Please design the plate that serves as both lower and upper deck of a small indoor robot, 2,000 a year. Datum: midway between the four wheels, x right, y forward.

The lower one carries four motor brackets on M3 screws at x ±37 and ±61, y ±69 and ±100. Motor cables come up at (0, ±84.5). Wheels 80 mm across stand beside it at y ±84.5, with their inner faces at x ±85. M3 posts join the decks at (±69, -114) and (±45, 122). The computer takes M2.5 screws at (±29, 42) and (±29, 91); the controller takes M3 at (-62 and 54, 23.5 and -28.5).

The upper one carries a scanner on M2.5 screws at (±28, -26) and (±20, 44), and 20 N (about 2 kg) of users' equipment, which needs spare M3 fixing places. All loads together come to 22 N on the upper plate. Stay within 300 mm of length. Dry rooms.

One pattern with every hole in it serves both positions, so there is only one part to cut and stock. It is laser cut from 3 mm aluminium 5052 and anodised dark grey, with no threads, only clearance holes.

With 22 N at mid-span over 236 mm between posts, and about 85 mm of metal left between the slots, the stress is near 10 MPa and the sag about 0.45 mm. A 2 mm plate would sag about 1.5 mm.

The width is 150 mm, which leaves 10 mm to each wheel. The bracket holes belong to four groups of eight on a 12 mm pitch, and the spare ones take equipment. So does the star of 3.4 mm slots round the middle. The controller's screws fall in 13 mm side slots, which allow for position. Two 29 x 13 mm openings pass the motor cables.

The model, in CadQuery:

```python
"""Deck."""

import cadquery as cq

M25_CLEAR = 2.9
M3_CLEAR = 3.4
DECK_T, DECK_W, WAIST_W = 3, 150, 140
NOSE_Y, SHOULDER_Y, TAIL_Y = 139, 109.5, -125.5
WAIST_Y, WAIST_RAMP = (26, -55), 7
BAY_W, BAY_MOUTH_Y, BAY_Y, TAIL_R, CORNER_R = 82, -122.5, -110, 80, 7
GRID_X, GRID_PITCH, GRID_ROWS = 43, 12, 31
SPARE_HOLE = (52, -117)
SIDE_SLOT_X, SIDE_SLOT_L, SIDE_SLOT_Y = 57.5, 13, (23.5, 2.5, -28.5, -52.5)
STAR_Y, STAR_HOLE_D = -13, 20
LONG_SLOTS = ((45, 44), (35, 35))  # x, length
CROSS_SLOT_OFF, CROSS_SLOT_L = 31, 44
RAY_AT, RAY_L, RAY_ANGLE = (26, 26), 34, 45
OVAL_L, OVAL_W = 29, 13
POST_AT = ((69, -114), (-69, -114), (45, 122), (-45, 122))
WHEELBASE = 169
LIDAR_Y = 2
LIDAR_POSTS = ((28, -28), (-28, -28), (20, 42), (-20, 42))
COMPUTER_AT = (-10, 66.5)
COMPUTER_HOLES = [(x, COMPUTER_AT[1] + y) for x in (-29, 29) for y in (-24.5, 24.5)]  # 58 x 49, M2.5


def both_sides(*points):
    return [(side * x, y) for x, y in points for side in (1, -1)]


edge, waist = DECK_W / 2, WAIST_W / 2
deck = (
    cq.Workplane("XY")
    .moveTo(-edge, SHOULDER_Y)
    .threePointArc((0, NOSE_Y), (edge, SHOULDER_Y))
    .lineTo(edge, WAIST_Y[0] + WAIST_RAMP)
    .lineTo(waist, WAIST_Y[0])
    .lineTo(waist, WAIST_Y[1])
    .lineTo(edge, WAIST_Y[1] - WAIST_RAMP)
    .lineTo(edge, TAIL_Y)
    .radiusArc((BAY_W / 2, BAY_MOUTH_Y), TAIL_R)
    .threePointArc((0, BAY_Y), (-BAY_W / 2, BAY_MOUTH_Y))
    .radiusArc((-edge, TAIL_Y), TAIL_R)
    .lineTo(-edge, WAIST_Y[1] - WAIST_RAMP)
    .lineTo(-waist, WAIST_Y[1])
    .lineTo(-waist, WAIST_Y[0])
    .lineTo(-edge, WAIST_Y[0] + WAIST_RAMP)
    .close()
    .extrude(DECK_T)
)
deck = (
    deck.edges("|Z")
    .filter(lambda e: TAIL_Y + 1 < e.Center().y < SHOULDER_Y + 1)
    .fillet(DECK_T / 2)
)
deck = deck.edges("|Z").edges("<Y").fillet(CORNER_R)

grid_holes = [
    (x + col * GRID_PITCH, y + row * GRID_ROWS)
    for x, y in both_sides((GRID_X, WHEELBASE / 2), (GRID_X, -WHEELBASE / 2))
    for col in (-1.5, -0.5, 0.5, 1.5)
    for row in (-0.5, 0.5)
]
deck = (
    deck.pushPoints(grid_holes)
    .circle(M3_CLEAR / 2)
    .cutThruAll()
    .pushPoints([*POST_AT, *both_sides(SPARE_HOLE)])
    .circle(M3_CLEAR / 2)
    .cutThruAll()
    .pushPoints([*COMPUTER_HOLES, *[(x, LIDAR_Y + y) for x, y in LIDAR_POSTS]])
    .circle(M25_CLEAR / 2)
    .cutThruAll()
    .pushPoints(both_sides(*[(SIDE_SLOT_X, y) for y in SIDE_SLOT_Y]))
    .slot2D(SIDE_SLOT_L, M3_CLEAR)
    .cutThruAll()
    # cable openings
    .pushPoints([(0, -WHEELBASE / 2), (0, WHEELBASE / 2)])
    .slot2D(OVAL_L, OVAL_W)
    .cutThruAll()
)

# star of payload slots
deck = (
    deck.pushPoints([(0, STAR_Y)])
    .circle(STAR_HOLE_D / 2)
    .cutThruAll()
    .pushPoints([(0, STAR_Y - CROSS_SLOT_OFF), (0, STAR_Y + CROSS_SLOT_OFF)])
    .slot2D(CROSS_SLOT_L, M3_CLEAR)
    .cutThruAll()
)
for x, length in LONG_SLOTS:
    deck = deck.pushPoints(both_sides((x, STAR_Y))).slot2D(length, M3_CLEAR, 90).cutThruAll()
for sx, sy in both_sides((1, 1), (1, -1)):
    deck = (
        deck.pushPoints([(sx * RAY_AT[0], STAR_Y + sy * RAY_AT[1])])
        .slot2D(RAY_L, M3_CLEAR, sx * sy * RAY_ANGLE)
        .cutThruAll()
    )

result = deck
```
